To unplug a power supply, a technician hooks two fingers into this part and pulls straight out with up to 100 N. It spans a 40 mm fan's outlet on a sheet steel front. Take as datum a 3.4 mm hole in that front, at mid-height. At 46.4 mm to the left is the inner face of a steel lug, 1.0 mm thick and 8.5 high, which stands 8 mm forward and has a countersunk 4 mm hole 4.2 mm ahead of the front. The fan's guard stands 3 mm proud, and fingers need at least 18 mm in front of it. A mains connector's flank lies 7.3 mm to the right of the datum. Nothing may project more than 39 mm. Exhaust air reaches 60 °C, and the material must be flame-retardant. 200,000 a year are wanted.

The handle is a fixed loop of PA6-GF30 V0, injection moulded. Its bar lies 23 mm ahead of the front, which leaves 20 mm clear of the guard, and it projects 31.5 mm in all.

The band is 8.5 mm deep in the direction of pull and 5 high. Pockets from both faces leave a 2 mm web, 1.4 mm rims and 1.2 mm ribs, so that the walls stay thin and even. With 44.2 mm between the legs' centre lines, 100 N gives at most 1,105 N·mm / 49 mm³ = 23 MPa.

The right leg ends on the front, with a 7 mm boss round a 2.3 mm pilot hole for a screw from behind. The left leg stops at the lug's tip. From there a boss runs back inside the lug for a screw from the side, and 1.4 mm lips over the lug's two edges keep the loop from tilting. Side cores form both pilot holes.

The model, in FreeCAD:

```python
"""Handle. The front is the plane x = -6, and -x points forward. The datum hole is at y = -6, z = 0, and +y points to the left."""

import math

import FreeCAD as App
import Part
from FreeCAD import Vector

WIDTH = 86.4
SHEET = 0.8
PANEL_T = 1.0
PLAY = 0.1
SIDE = WIDTH / 2
INNER = SIDE - SHEET
NOSE_X = -6.0
KERB_Y = INNER - 2 * PLAY
HANDLE_X, HANDLE_Y, HANDLE_BAND, HANDLE_T, HANDLE_R = -37.5, (-10.7, 42.0), 8.5, 5.0, 16.0
HANDLE_RIM, HANDLE_WEB, HANDLE_RIB, RIB_PITCH = 1.4, 2.0, 1.2, 9.0
LUG_X, LUG_Y, LUG_W, LUG_SCREW_X, BOSS = -14.0, KERB_Y - SHEET - PANEL_T, 8.5, -10.2, (7.6, 7.9, 7.0)
LEG_Y, LEG_BOSS_L, CHANNEL_W = -6.0, 11.0, LUG_W + 2 * PLAY
PILOT_D, PILOT_DEPTH, DRAFT = 2.3, 9.5, 1.0

bend_x, middle = HANDLE_X + HANDLE_R, sum(HANDLE_Y) / 2
bend_low, bend_high = HANDLE_Y[0] + HANDLE_R, HANDLE_Y[1] - HANDLE_R


def handle_band(inset, z=0):
    """The handle's U in plan, narrowed from its edges and ends."""
    far = HANDLE_BAND - inset
    outer = (HANDLE_R - inset) * math.sqrt(0.5)
    inner = (HANDLE_R - far) * math.sqrt(0.5)
    start = Vector(LUG_X - inset, HANDLE_Y[1] - inset, z)
    # each step is the end of a line, or the middle and end of an arc
    steps = [
        [Vector(bend_x, HANDLE_Y[1] - inset, z)],
        [Vector(bend_x - outer, bend_high + outer, z), Vector(HANDLE_X + inset, bend_high, z)],
        [Vector(HANDLE_X + inset, bend_low, z)],
        [Vector(bend_x - outer, bend_low - outer, z), Vector(bend_x, HANDLE_Y[0] + inset, z)],
        [Vector(NOSE_X - inset, HANDLE_Y[0] + inset, z)],
        [Vector(NOSE_X - inset, HANDLE_Y[0] + far, z)],
        [Vector(bend_x, HANDLE_Y[0] + far, z)],
        [Vector(bend_x - inner, bend_low - inner, z), Vector(HANDLE_X + far, bend_low, z)],
        [Vector(HANDLE_X + far, bend_high, z)],
        [Vector(bend_x - inner, bend_high + inner, z), Vector(bend_x, HANDLE_Y[1] - far, z)],
        [Vector(LUG_X - inset, HANDLE_Y[1] - far, z)],
        [start],
    ]
    edges = []
    for step in steps:
        curve = Part.Arc(start, *step) if len(step) == 2 else Part.LineSegment(start, *step)
        edges.append(curve.toShape())
        start = step[-1]
    return Part.Wire(edges)


def rectangle(x, y, length, width, inset, z):
    """A rectangle from its low corner, narrowed from its edges."""
    x1, y1, x2, y2 = x + inset, y + inset, x + length - inset, y + width - inset
    return Part.makePolygon(
        [Vector(x1, y1, z), Vector(x2, y1, z), Vector(x2, y2, z), Vector(x1, y2, z), Vector(x1, y1, z)]
    )


def both_ways(base, top):
    """The drafted solid from the base at z = 0 to the top, and its mirror image below."""
    half = Part.makeLoft([base, top], True, True)
    return half.fuse(half.mirror(Vector(0, 0, 0), Vector(0, 0, 1)))


def drafted_block(x, y, length, width, height, draft):
    """A block that narrows up and down from z = 0, with the height on each side."""
    inset = height * math.tan(math.radians(draft))
    return both_ways(
        rectangle(x, y, length, width, 0, 0),
        rectangle(x, y, length, width, inset, height),
    )


# pockets between the ribs
cores = Part.Face(handle_band(HANDLE_RIM, HANDLE_WEB / 2)).extrude(Vector(0, 0, HANDLE_T))
ribs = [
    Part.makeBox(
        2 * HANDLE_BAND,
        HANDLE_RIB,
        4 * HANDLE_T,
        Vector(HANDLE_X - HANDLE_BAND, middle + i * RIB_PITCH - HANDLE_RIB / 2, -2 * HANDLE_T),
    )
    for i in (-1, 0, 1)
]
for y, angle in ((bend_high, 135), (bend_low, 225), (bend_low, 275)):
    rib = Part.makeBox(
        HANDLE_R, HANDLE_RIB, 4 * HANDLE_T, Vector(0, -HANDLE_RIB / 2, -2 * HANDLE_T)
    )
    rib.rotate(Vector(0, 0, 0), Vector(0, 0, 1), angle)
    rib.translate(Vector(bend_x, y, 0))
    ribs.append(rib)
for rib in ribs:
    cores = cores.cut(rib)
cores = cores.makeFillet(0.5, cores.Edges)

handle_inset = HANDLE_T / 2 * math.tan(math.radians(DRAFT))
handle = both_ways(handle_band(0), handle_band(handle_inset, HANDLE_T / 2))
handle = handle.cut(cores).cut(cores.mirror(Vector(0, 0, 0), Vector(0, 0, 1)))

# the boss inside the lug
lug_boss = drafted_block(
    LUG_SCREW_X - 0.3 - BOSS[0] / 2, LUG_Y - BOSS[1], BOSS[0], BOSS[1], BOSS[2] / 2, DRAFT / 2
)

# lips over the lug's edges keep the handle from tilting
lips = drafted_block(
    LUG_X + PLAY,
    LUG_Y - HANDLE_WEB,
    NOSE_X - LUG_X - SHEET,
    PANEL_T + HANDLE_WEB,
    CHANNEL_W / 2 + HANDLE_RIM,
    DRAFT / 2,
)

leg_end = Vector(NOSE_X, LEG_Y, 0)
leg_boss = Part.makeCylinder(BOSS[2] / 2, LEG_BOSS_L, leg_end, Vector(-1, 0, 0))
handle = handle.fuse(lug_boss).fuse(lips).fuse(leg_boss).removeSplitter()

# the right leg's pilot hole; the left leg's pilot hole, and its channel for the lug
leg_pilot = Part.makeCylinder(PILOT_D / 2, PILOT_DEPTH, leg_end, Vector(-1, 0, 0))
lug_pilot = Part.makeCylinder(
    PILOT_D / 2, PILOT_DEPTH, Vector(LUG_SCREW_X, LUG_Y, 0), Vector(0, -1, 0)
)
channel = Part.makeBox(
    NOSE_X - LUG_X + PLAY,
    SIDE - LUG_Y,
    CHANNEL_W,
    Vector(LUG_X - PLAY, LUG_Y, -CHANNEL_W / 2),
)

result = handle.cut(leg_pilot).cut(lug_pilot).cut(channel).removeSplitter()
Part.show(result)
```
